A six-arm drone needs a cover that keeps drizzle off its battery and electronics and lifts straight up for a battery change. Measure from where the arms' axes cross, nose to -y; heights are above the flat rim, in mm.

Under it are a deck reaching 191 out, 216 forward and 240 aft at height 37, a battery 150 wide and 210 long up to 150, and a 50 diameter receiver at y = -205 up to 161. Six 30 diameter arms leave every 60° from +x, with their axes at height 15. Under each of the four that are not on x hangs a leg bracket, which at the rim reaches 17.5 to one side of the arm's axis. A 32 diameter power key comes out of the tail on the centreline at 47. Four latch catches, M3, sit at about height 9: nose, tail, and each side at y = -196. Each latch pulls with 25 N. A 12 mm snap-in plug goes in the crown at y = 175. The rim presses on a foam gasket. We make 50 a year and have no injection moulds.

At 50 a year, a large thin shell suits sheet forming over one tool. I use 2 mm ABS, which draws down to about 1.3 mm, and paint it. The skirt widens toward the rim so that the shell releases upwards from its tool.

A tall spine covers battery and receiver, while the shoulders beside it drop low, where there is only the deck to cover. The whole is about 650 mm long, 460 wide and 230 high.

A router then trims the flat rim and cuts the openings. Each arm gets a notch with a 16 mm radius, 1 mm clear of the tube. From just above the arm's axis its sides flare by 21° to the rim, so the canopy finds its place as it drops, and clears the leg brackets by over 4 mm. The key's hole is 35 mm, 1.5 mm clear all round. The catches get 3.4 mm holes and the plug a 12 mm one.

The part in CadQuery (millimetres):

```python
"""Canopy. Its rim lies at z = 470; x and y start where the arms' axes cross."""

import math
import cadquery as cq

ARM_Z = 485
ARM_ANGLES = range(0, 360, 60)  # from +x
CLEAR = {3: 3.4, 4: 4.5}  # clearance holes for M3 and M4
ARM_D = 30
CLAMP_H = 40
PLATE_T = 2
UPPER_Z = ARM_Z + CLAMP_H / 2 + PLATE_T
MAIN_PLUG = (26, 24, 14)
MAIN_FOOT = 3
MAIN_Z = UPPER_Z + MAIN_FOOT + MAIN_PLUG[2] / 2
KEY_Y = 228
KEY_TO = 58
KEY_HOLE = 35
RIM_Z, CANOPY_T, CANOPY_FOOT = ARM_Z - ARM_D / 2, 1.3, 370  # the canopy is drawn from 2 mm sheet
CANOPY = [
    (-346, 412, 12, 409, 24, 406, 49, 399, 61),
    (-340, 480, 20, 470, 32, 463, 59, 449, 79),
    (-322, 540, 42, 521, 52, 499, 94, 489, 111),
    (-280, 602, 68, 580, 83, 533, 144, 522, 157),
    (-220, 653, 92, 633, 110, 565, 188, 540, 199),
    (-140, 688, 108, 671, 127, 599, 210, 552, 224),
    (-60, 702, 112, 686, 132, 618, 222, 560, 237),
    (10, 700, 112, 684, 132, 620, 225, 557, 241),
    (70, 693, 106, 679, 127, 595, 208, 531, 233),
    (140, 681, 93, 669, 116, 565, 183, 521, 201),
    (200, 658, 74, 650, 97, 548, 169, 518, 186),
    (240, 589, 52, 582, 83, 531, 167, 515, 182),
    (272, 490, 41, 490, 101, 512, 173, 514, 187),
    (300, 419, 59, 426, 131, 505, 177, 516, 191),
    (314, 400, 70, 403, 140, 443, 172, 460, 188),
    (322, 392, 74, 395, 144, 400, 170, 406, 184),
]
NOTCH_R, NOTCH_FLARE, NOTCH_FROM = 16, 21, 205  # where an arm leaves the canopy
BLANK_Y = 175
BLANK_HOLE = 12
BELLY_T = 1.45
SEAM = 2
FLANGE_Z = RIM_Z - SEAM
BAIL_D = 1.8
BAIL_Z = 3.6
BAIL_REACH = 14.1
LATCH_AIMS = [((0, -200), (0, -1)), ((100, -196), (1, 0)), ((-100, -196), (-1, 0)), ((0, 150), (0, 1))]  # nose, sides, tail
LATCH_SLANT, LATCH_BACK = 35, 3  # a latch's slant from level, and how far its pivot lies behind the bend of the plate that carries it
WEDGE_T = 2
CATCH_T = 1.2
CATCH_R = 1.2
CATCH_SCREW = 16
FLIP = cq.Location((0, 0, 0), (1, 0, 0), 180)


def turned(angle, x, y=0):
    c, s = math.cos(math.radians(angle)), math.sin(math.radians(angle))
    return (x * c - y * s, x * s + y * c)


WEDGE_FACE = cq.Location((0, 0, -2 * WEDGE_T)) * cq.Location((0, 0, 0), (0, 1, 0), -LATCH_SLANT) * FLIP * cq.Location((0, 0, 2 * WEDGE_T))
LATCH_PLACE = WEDGE_FACE * cq.Location((-LATCH_BACK, 0, 0))
HOOK = cq.Vector((LATCH_PLACE * cq.Location((BAIL_REACH + CATCH_R - BAIL_D / 2, 0, BAIL_Z))).toTuple()[0])


def smooth(points, steps):
    """Points along the cubic B-spline of these control points."""
    p, out = [points[0] * 2 - points[1], *points, points[-1] * 2 - points[-2]], []
    for i in range((len(points) - 1) * steps + 1):
        k = min(i // steps, len(points) - 2)
        f = i / steps - k
        out.append((p[k] * (1 - f) ** 3 + p[k + 1] * (3 * f**3 - 6 * f**2 + 4) + p[k + 2] * (1 + 3 * f + 3 * f**2 - 3 * f**3) + p[k + 3] * f**3) * (1 / 6))
    return out


def canopy_section(y, crown, spine_x, spine_z, valley_x, valley_z, edge_x, edge_z, foot_x):
    """Across the canopy from foot to foot: skirt, crowned shoulder, valley, flank and spine."""
    spine, valley, edge, foot = (cq.Vector(x, y, z) for x, z in ((spine_x, spine_z), (valley_x, valley_z), (edge_x, edge_z), (foot_x, CANOPY_FOOT)))
    half = [cq.Vector(0.6 * spine_x, y, crown - 0.2 * (crown - spine_z)), spine, spine + (valley - spine) * 0.35, spine + (valley - spine) * 0.72, valley, valley + (edge - valley) * 0.16,
            valley + (edge - valley) * 0.7 + cq.Vector(0, 0, 0.1 * (valley_z - edge_z)), edge, edge + (foot - edge) * 0.25, foot]
    return smooth([*(cq.Vector(-p.x, p.y, p.z) for p in reversed(half)), cq.Vector(0, y, crown), *half], 3)


def canopy_body(wall=0):
    """The canopy's outer body, or the room a wall further in. Both run on below the rim."""
    net = list(zip(*(smooth(column, 3) for column in zip(*(canopy_section(*row) for row in CANOPY)))))
    sections = []
    for i, row in enumerate(net):
        before, after, points = net[max(i - 1, 0)], net[min(i + 1, len(net) - 1)], []
        for j, point in enumerate(row):
            normal = (row[min(j + 1, len(row) - 1)] - row[max(j - 1, 0)]).cross(after[j] - before[j]).normalized()
            points.append(point - normal * wall if 0 < i < len(net) - 1 else point)
        spline = cq.Edge.makeSpline(points, parameters=[float(j) for j in range(len(points))])
        sections.append(cq.Wire.assembleEdges([spline, cq.Edge.makeLine(points[-1], points[0])]))
    return cq.Solid.makeLoft(sections)


BODY = canopy_body()
SKIN = max(BODY.Faces(), key=lambda face: face.Area())


def on_canopy(start, way):
    """Where a line from inside leaves the canopy, and the outward normal there."""
    start, way = cq.Vector(*start), cq.Vector(*way)
    inside = cq.Edge.makeLine(start, start + way * 1000).intersect(BODY)
    point = max((vertex.Center() for vertex in inside.Vertices()), key=lambda hit: hit.dot(way))
    normal = SKIN.normalAt(point)
    return point, normal * math.copysign(1, normal.dot(way))


def blank_plane():
    """The seat of the blanking plug, on the edge of its hole."""
    point, normal = on_canopy((0, BLANK_Y, RIM_Z), (0, 0, 1))
    up = cq.Vector(0, normal.y, normal.z).normalized()
    return cq.Plane(point - up * 0.05, (1, 0, 0), up)


def catch_planes():
    """For each catch: the middle of its hook, x out of the skirt and z up along it."""
    planes = []
    for (x, y), way in LATCH_AIMS:
        hook_z = FLANGE_Z - BELLY_T + HOOK.z
        z = hook_z + CATCH_SCREW
        for _ in range(3):
            point, normal = on_canopy((x, y, z), (*way, 0))
            up = normal.cross(cq.Vector(0, 0, 1).cross(normal)).normalized()
            origin = point + normal * (CATCH_T + CATCH_R) - up * CATCH_SCREW
            z += hook_z - origin.z
        planes.append(cq.Plane(origin, normal, up))
    return planes


def notch_outline(plane):
    """Round over the arm, and flaring to the rim so that the canopy drops on."""
    x, z = turned(NOTCH_FLARE, NOTCH_R)
    foot = x + (z + NOTCH_R + 4) * math.tan(math.radians(NOTCH_FLARE))
    return (
        cq.Workplane(plane)
        .moveTo(x, z)
        .threePointArc((0, NOTCH_R), (-x, z))
        .lineTo(-foot, -NOTCH_R - 4)
        .lineTo(foot, -NOTCH_R - 4)
        .close()
    )


def drill(plane, diameter):
    """A cylinder 10 long, with its middle on the plane."""
    return cq.Workplane(plane).transformed(rotate=(0, 0, 60), offset=(0, 0, -5)).circle(diameter / 2).extrude(10)


below_rim = cq.Workplane("XY", origin=(0, 0, RIM_Z - 200)).box(1000, 1000, 200, centered=(True, True, False))
canopy = cq.Workplane(obj=BODY).cut(below_rim).cut(canopy_body(CANOPY_T))

for angle in ARM_ANGLES:
    across = cq.Plane((*turned(angle, NOTCH_FROM), ARM_Z), (*turned(angle, 0, 1), 0), (*turned(angle, 1), 0))
    canopy = canopy.cut(notch_outline(across).extrude(170))

for plane in catch_planes():
    screw = cq.Plane(plane.toWorldCoords((-CATCH_T - CATCH_R, 0, CATCH_SCREW)), plane.zDir * -1, plane.xDir)
    canopy = canopy.cut(drill(screw, CLEAR[3]))

canopy = canopy.cut(drill(blank_plane(), BLANK_HOLE))

canopy = canopy.cut(
    cq.Workplane("XZ", origin=(0, KEY_Y, MAIN_Z)).transformed(rotate=(0, 0, -60)).circle(KEY_HOLE / 2).extrude(-KEY_TO)
)

result = canopy
```
